A tap is clamped from under the basin, where the fitter has little room and works by feel. This nut is spun up the stem by hand; two M6x16 socket screws in it then press on a steel washer above. 20,000 a year.

- Stem: M32x1.5.
- Washer: 56 mm outside, 32.5 mm inside. The screws' tips must land on it.
- At the thickest deck, 13 mm of whole thread is left for the nut and a 2 mm gap to the washer.
- It must slip over two hoses: one 10.5 mm thick beside the other's union nut, 19.6 mm over corners.

Someone leaning on the tap loads the pair of screws with 820 N. Expect damp and drips.

Two screws outside a 32 mm thread suggest a lozenge rather than a disc: 58 × 45 mm, with a lobe round each screw to push the nut round by hand.

The screws stand 22 mm from the axis. That leaves 3 mm of metal between each and the stem's thread, and puts the tips on the washer's face.

At 9 mm thick the nut has six turns on the stem and fits the 13 mm with its gap. It is weakest midway between the screws, where about 12 × 9 mm of metal is left beside the thread. Each screw's 410 N acts about 12 mm outside the thread's support: 4,900 N·mm / 162 mm³ = 30 MPa.

Tightening loads the nut more. At 1.5 N·m an M6 screw presses with about 1,500 N·mm / (0.2 × 6 mm) = 1,250 N, so the pair clamps with 2,500 N, three times the leaning load. With leaning added in full, 1,660 N × 12 mm / 162 mm³ = 123 MPa; forged CW617N yields at about 150 MPa. A hard pull on the key, 5 N·m, would make some 310 MPa and bend the nut. With leaning, 2 N·m already reaches the yield, and a fitter who works by feel can't keep below that.

So the nut as drawn is too weak. It must become 11 mm thick and 54 mm wide, which still fits the 13 mm with its gap and leaves about 21 × 11 mm beside the thread. A hard pull and leaning together then make 4,580 N × 12 mm / 424 mm³ = 130 MPa. The lobes will stand out less, but the screws' heads below the nut also serve to push it round.

CW617N resists the damp. Hot forging gives the outline with little waste at this volume; the flanks have 5° of draft from the top face, and the lower edge is rounded. Boring and tapping follow in one set-up.

CAD program (OpenSCAD, mm):

```openscad
// Ring nut.

$fn = 96;

SHANK_D = 32;
NUT_R = 22.5;
NUT_T = 9;
LOBE_R = 7;
LOBE_Y = 22;
NUT_DRAFT = 5;
CLAMP_D = 6;
EDGE_R = 1.5;

eps = 0.01;

// Drafted disc of radius r at its top face, with a rounded bottom edge.
module drafted_disc(r) {
    arc_x = r - (NUT_T - EDGE_R) * tan(NUT_DRAFT) - EDGE_R / cos(NUT_DRAFT);
    arc_z = EDGE_R - NUT_T;
    steps = 16;

    rotate_extrude()
        polygon(concat(
            [[0, 0], [r, 0]],
            [for (i = [0 : steps])
                let (a = -NUT_DRAFT - i * (90 - NUT_DRAFT) / steps)
                [arc_x + EDGE_R * cos(a), arc_z + EDGE_R * sin(a)]],
            [[0, -NUT_T]]
        ));
}

// The forged lozenge, drafted from its top face.
module nut_blank() {
    hull() {
        drafted_disc(NUT_R);
        for (y = [LOBE_Y, -LOBE_Y])
            translate([0, y, 0])
                drafted_disc(LOBE_R);
    }
}

module hole(d) {
    translate([0, 0, -NUT_T - eps])
        cylinder(d = d, h = NUT_T + 2 * eps);
}

difference() {
    nut_blank();
    hole(SHANK_D);
    for (y = [LOBE_Y, -LOBE_Y])
        translate([0, y, 0])
            hole(CLAMP_D);
}
```
